A prosthetic foot locks to its leg by a hand-turned steel pin with a conical tip. The pin enters an aluminium block that belongs to the foot, and the cone must not wear that block. Design the seat that goes into it.

Along the pin, measured from the leg's axis:

- The block's face is at 11 mm. Magnets limit the depth to 3 mm from the axis.
- The cone has a half angle of 10° and is 8.34 mm across at the block's face. Its tip is at 7 mm when home, and it may go 1 mm further as parts wear.
- The seat's axis lies 0.3 mm from the pin's, mainly below it, so that the pin lifts the block as it goes in.

The block has 7 mm of metal above and below the seat's axis. Heel strike loads the pin sideways with 1.4 kN. Grit and water get in. 1,500 a year.

A hardened bush protects the soft block. It is turned and taper-bored in one chucking from 420 stainless, so bore and outside run true, then hardened to 50 HRC.

The taper has the pin's own 10° half angle but is 0.6 mm wider: 8.94 mm at the mouth and 7.18 mm at the inner end. With the axes 0.3 mm apart, the cone touches on the upper side only, and that is what lifts the block.

A length of 5 mm covers the cone even when it goes 1 mm past home. The outside is 10.96 mm, for bonding into an 11 mm hole. That leaves a 1 mm wall at the mouth and spreads the load over the aluminium: 1,400 / (11 × 5) = 25 MPa.

CAD program (CadQuery, mm):

```python
"""Pin seat. Its mouth is at z = 0, 11 mm from the leg's axis, and z points out of the block."""

import math
import cadquery as cq

NOTCH_X = 11
PIN_BORE = 8.5
PIN_CONE = 10
PIN_JOURNAL = (11.3, 15)
PIN_SEAT_D = 11
PIN_SEAT_L = 5
PIN_SEAT_OFFSET = 0.3


def tan(degrees):
    return math.tan(math.radians(degrees))


def cone_d(x):
    """The diameter of the pin's cone, along the pin."""
    return PIN_BORE - 0.05 - 2 * (PIN_JOURNAL[0] - x) * tan(PIN_CONE)


r = (PIN_SEAT_D - 0.04) / 2
low = 0.3

seat = (
    cq.Workplane("XZ")
    .polyline([
        (cone_d(NOTCH_X - PIN_SEAT_L) / 2 + PIN_SEAT_OFFSET, -PIN_SEAT_L),
        (r - low, -PIN_SEAT_L),
        (r, -PIN_SEAT_L + low),
        (r, 0),
        (cone_d(NOTCH_X) / 2 + PIN_SEAT_OFFSET, 0),
    ])
    .close()
    .revolve(360, (0, 0, 0), (0, 1, 0))
)

result = seat
```
